The shade of a desk lamp surrounds a 5 W GU10 LED bulb and is the part users take hold of. It hangs from a 10 mm stud that enters square through its side. Measured along the shade from the stud's axis, the 28 mm lampholder runs from 24.5 to 44.5 mm, and the bulb, up to 50 mm across, from there to 92.5 mm. Outside, a boss with a 20 mm radius saddle bears round the stud; inside, a saddle made to suit the wall clamps against it. Fingers must reach the bulb's face, but the eye shouldn't see its sides. Weight matters, as a friction joint holds the head up; 20,000 a year.

The boss fixes a 40 mm neck, which ends just past the lampholder's back. The bulb needs more, so the shade steps out to a 70 mm skirt, 9 mm clear of the bulb. The rim ends 0.5 mm beyond the bulb's face: its sides are hidden, and fingers still reach it. The total length is 124 mm, with the stud's 10.2 mm hole 31 mm from the closed end.

In 1 mm aluminium it weighs about 65 g. The blank is some 175 mm across, two and a half times the skirt, so it is deep-drawn in stages from 3003, a soft alloy. Radii of 3 mm at the closed end, 11 at the neck and 5 at the skirt let the metal flow. The hole is pierced after drawing, so it stays round. Powder coat finishes it.

The part in CadQuery (millimetres):

```python
"""Shade."""

import cadquery as cq

NECK_D, SKIRT_D, SHADE_L = 40, 70, 124
SHOULDER_FROM, SHOULDER_TO = 59, 66
TOP_ROUND, NECK_ROUND, SKIRT_ROUND = 3, 11, 5
STUD_DOWN = 31
SHADE_T, STUD_HOLE = 1, 10.2


def shade_form():
    """The shade's outside as a solid, closed end at z = 0."""
    corners = {(NECK_D / 2, 0): TOP_ROUND, (NECK_D / 2, SHOULDER_FROM): NECK_ROUND, (SKIRT_D / 2, SHOULDER_TO): SKIRT_ROUND}
    form = (
        cq.Workplane("XZ")
        .polyline([(0, 0), *corners, (SKIRT_D / 2, SHADE_L), (0, SHADE_L)])
        .close()
        .revolve(360, (0, 0), (0, 1))
    )
    for (_, z), r in corners.items():
        # a round edge's centre lies on the axis
        form = form.edges(cq.selectors.NearestToPointSelector((0, 0, z))).fillet(r)
    return form


pierced = True

shade = shade_form().faces(">Z").shell(-SHADE_T)
if pierced:
    shade = shade.cut(
        cq.Workplane("YZ", origin=(0, 0, STUD_DOWN)).circle(STUD_HOLE / 2).extrude(NECK_D)
    )

result = shade
```
